We need a part that holds a wheel motor's fixed axle in its arm. The axle is 16 mm across with two flats, 14 mm apart and 7.7 mm wide, facing up and down. It lies in a notch that opens downward in an aluminium arm 24 mm thick.

Measured from the axle's centre:
- The lower flat is 7 mm down.
- The arm's underside, on both sides of the notch, is 6.5 mm down. It has an M6 thread, 16 mm deep, 17 mm ahead of the axle and another 17 mm behind.
- A 22 mm shoulder of the motor starts 2 mm outboard of the arm.

The wheel's load presses the axle up into the notch. The motor twists it with up to 12 N m, either way, and it must not work loose. It runs indoors, near wet-mopped floors. Two per robot, 100 a year.

The cap has to press on the flat, and on nothing else. The flat stands 0.5 mm below the arm, so a plain flat plate does that without a machined step.

Two M6 screws at 5 N m give about 4.2 kN each. Together they hold the axle against 8.3 kN x 7.7 mm = 64 N m, well over the motor's 12.

The plate bends between its screws. With the load at the flat's edges the lever is 13.1 mm, and a section 24 x 8 mm sees 4,170 x 13.1 / 256 = 213 MPa. That is close under S235's yield, so the torque must be kept to. At 6 mm it would be 380 MPa and the cap would bend.

It is as wide as the arm, which keeps it off the motor's shoulder, and 54 mm long, which leaves 6.7 mm beyond each 6.6 mm hole. Laser-cut from plate, tumbled, and zinc-plated against the mop.

CAD program (build123d, mm):

```python
"""Axle cap. x runs along the axle, y fore and aft; the top, at z = 8, bears on the flat, so the axle's centre lies at z = 15."""

from build123d import *

CLEAR = {2: 2.4, 3: 3.4, 4: 4.5, 5: 5.5, 6: 6.6, 8: 9}  # clearance holes
ARM_WIDE = 24
AXLE_CAP_T, AXLE_SCREWS = 8, [(0, -17), (0, 17)]  # the cap bears on the axle's flat alone; its screws are tightened in turn to 5 N m


def holes(d, points):
    """Round holes in the sketch in hand."""
    add([Face(Wire.make_circle(d / 2)).moved(Pos(point)) for point in points], mode=Mode.SUBTRACT)


with BuildPart() as cap:
    with BuildSketch():
        RectangleRounded(ARM_WIDE, 54, 4)
        holes(CLEAR[6], AXLE_SCREWS)
    extrude(amount=AXLE_CAP_T)

result = cap.part
```
